Three straight members tie the corners of a platform's welded deck together from below, 30 a year in all. Seen from the deck's centre, each runs square to a radius, with its centreline 1,265 mm out, directly under the two corner plates it is welded to. At each end it meets a corner block whose side is a flat face, 310 mm from the block's own radial line; that line is 60° round from the member's. The block bolts on later, so at least 10 mm must stay free between them. Take the load as the side thrust of one leg at its peak, 24 kN, in pull or push. A post is welded beside the middle.

This is a plain strut, so it is sawn from 50 × 50 × 4 mm S355 hollow section. At 24 kN its section of about 690 mm² sees 35 MPa. In push, over the full length and without help from the post, it buckles at π² × 210,000 × 237,000 / 3,094² = 51 kN, twice the load.

The block's side lies at 30° to the tube, so a square end would have to stop 43 mm shorter on the axis to stay clear of it. Both ends are therefore cut 60° from square, parallel to the blocks, with 12 mm left free. On its axis the tube is 3,094 mm long. The slanted ends also give a longer run of weld under the corner plates.

The part in build123d (millimetres):

```python
"""Tie tube, along z about its own middle; its longer side, toward +x, faces away from the deck's centre."""

import math
from build123d import *

BLOCK_W = 620
TIE_W, TIE_WALL, TIE_OFF, TIE_GAP, TIE_MITRE = 50, 4, 1265, 12, 60  # underframe tubes; their distance from the middle and from the blocks
COS30 = math.cos(math.radians(30))
TIE_L = 4 * (TIE_OFF * COS30 - BLOCK_W / 2 - TIE_GAP)  # between the corner blocks, less the gap at each end, on the tube's axis
width = TIE_W
height = TIE_W
wall = TIE_WALL
length = TIE_L
mitres = (TIE_MITRE, TIE_MITRE)

with BuildPart() as bar:
    with BuildSketch():
        RectangleRounded(width, height, 2 * wall)
        RectangleRounded(width - 2 * wall, height - 2 * wall, wall, mode=Mode.SUBTRACT)
    extrude(amount=length / 2 + 2 * width, both=True)
    for way, mitre in zip((-1, 1), mitres):
        split(bisect_by=Plane((0, 0, way * length / 2), z_dir=(math.tan(math.radians(mitre)), 0, -way)))

result = bar.part
```
